A monitor stand has two 40 x 40 mm steel posts, 151 mm apart, and must come off the machine's frame as one piece. Its foot joins the posts to a welded seat that is 42 mm wide and runs from 50 mm behind the rear post's axis to 176 in front of it. The seat has M6 threads 11 mm either side of the posts' line, 36 mm behind the rear post's axis and 115 in front of it. The monitor hangs out to one side, and someone may push it with 50 N at 800 mm height; together that tips the stand sideways with 49 N m. One foot for each of 40 machines a year.

Sideways the foot is narrow, so the screws work hard. It tips over its edge, 21 mm from the middle, and two screws on the far side pull at 11 + 21 = 32 mm: 49,000 / 32 / 2 = 770 N each. M6 takes that easily.

The plate between screw and post decides the thickness. A screw sits 16 mm from the post's face, so the moment is 12,300 N mm on half the plate's width. At 8 mm that is 12,300 / (21 x 8² / 6) = 55 MPa, well inside S235, and the plate stays flat enough to weld.

I cut it by laser to the seat's outline, 42 x 226 mm, with 3 mm corners. The posts get a 1 mm ledge at each side for the weld. The four 6.6 mm holes leave 11 mm between screw head and post. Tumbling breaks the edges before coating.

The part in build123d (millimetres):

```python
"""Stand foot."""

from dataclasses import dataclass, replace
from build123d import *

CLEARANCE = {2.5: 2.9, 3: 3.4, 3.5: 3.9, 4: 4.5, 5: 5.5, 6: 6.6, 8: 9, 10: 11}
CAP_HEAD = {2.5: 4.5, 3: 5.5, 3.5: 8, 4: 7, 5: 8.5, 6: 10, 8: 13}
Z = Vector(0, 0, 1)
ADD = Mode.ADD
CUT = Mode.SUBTRACT


def both(half):
    return -half, half


def grid(xs, ys, zs):
    """Every point with one of these x, y and z; each is a number or several."""
    xs, ys, zs = ([v] if isinstance(v, (int, float)) else v for v in (xs, ys, zs))
    return [(x, y, z) for x in xs for y in ys for z in zs]


def facing(origin, z_dir, x_dir=None):
    return Location(Plane(origin=origin, x_dir=x_dir, z_dir=z_dir))


def point_in(at, point):
    return (at * Pos(*point)).position


def way_in(at, way):
    return point_in(at, way) - at.position


def rod(starts, way, d, length, mode=ADD):
    """A cylinder from one point, or from each of a list."""
    with Locations(*[facing(p, way) for p in (starts if isinstance(starts, list) else [starts])]):
        Cylinder(d / 2, length, align=(Align.CENTER, Align.CENTER, Align.MIN), mode=mode)


def bore(starts, way, d, depth):
    rod(starts, way, d, depth, CUT)


def across(axis, span):
    """The sketch plane square to an axis; its u and v are the other two axes in the order x, y, z."""
    return {"x": Plane.YZ.offset(span[0]), "y": Plane.XZ.offset(-span[1]), "z": Plane.XY.offset(span[0])}[axis]


def prism(axis, outline, span, mode=ADD):
    """An outline of (u, v) or (u, v, corner radius), drawn out along an axis."""
    with BuildSketch(across(axis, span)) as section:
        Polygon(*[corner[:2] for corner in outline], align=None)
        for u, v, radius in (corner for corner in outline if len(corner) == 3):
            fillet(section.vertices().sort_by_distance((u, v, 0))[0], radius)
    extrude(section.sketch, span[1] - span[0], dir=across(axis, span).z_dir, mode=mode)


def slab(axis, u, v, span, radius, mode=ADD):
    """A rectangle with round corners, drawn out along an axis."""
    prism(axis, [(u[0], v[0], radius), (u[1], v[0], radius), (u[1], v[1], radius), (u[0], v[1], radius)], span, mode)


@dataclass
class Screws:
    """Like screws: `heads` lie on the outer face, `way` points out of it, `grip` is the thickness clamped, `sink` the counterbore."""
    d: float
    length: float
    heads: list
    way: Vector
    grip: float
    sink: float = 0
    kind: str = "Cap screw"

    @property
    def piece(self):
        return f"{self.kind} {'' if self.kind == 'Tapping screw' else 'M'}{self.d:g}x{self.length:g}"

    def at_depth(self, depth):
        return [Vector(*head) - self.way * depth for head in self.heads]

    def moved(self, at):
        return replace(self, heads=[point_in(at, head) for head in self.heads], way=way_in(at, self.way))

    def seen_from(self, at):
        return self.moved(at.inverse())


def clear(*sets):
    """Clearance holes and counterbores in the piece that the screws clamp."""
    for s in sets:
        bore(s.at_depth(0), -s.way, CLEARANCE[s.d], s.grip)
        if s.sink:
            bore(s.at_depth(0), -s.way, CAP_HEAD[s.d] + (0.5 if s.d < 4 else 1), s.sink)


STAND_FOOT_Y, STAND_FOOT_T = (-50, 176), 8
STAND_BOLTS = Screws(6, 14, grid(both(11), (-36, 115), STAND_FOOT_T), Z, STAND_FOOT_T)

with BuildPart() as part:
    slab("z", both(21), STAND_FOOT_Y, (0, STAND_FOOT_T), 3)
    clear(STAND_BOLTS)

result = part.part
```
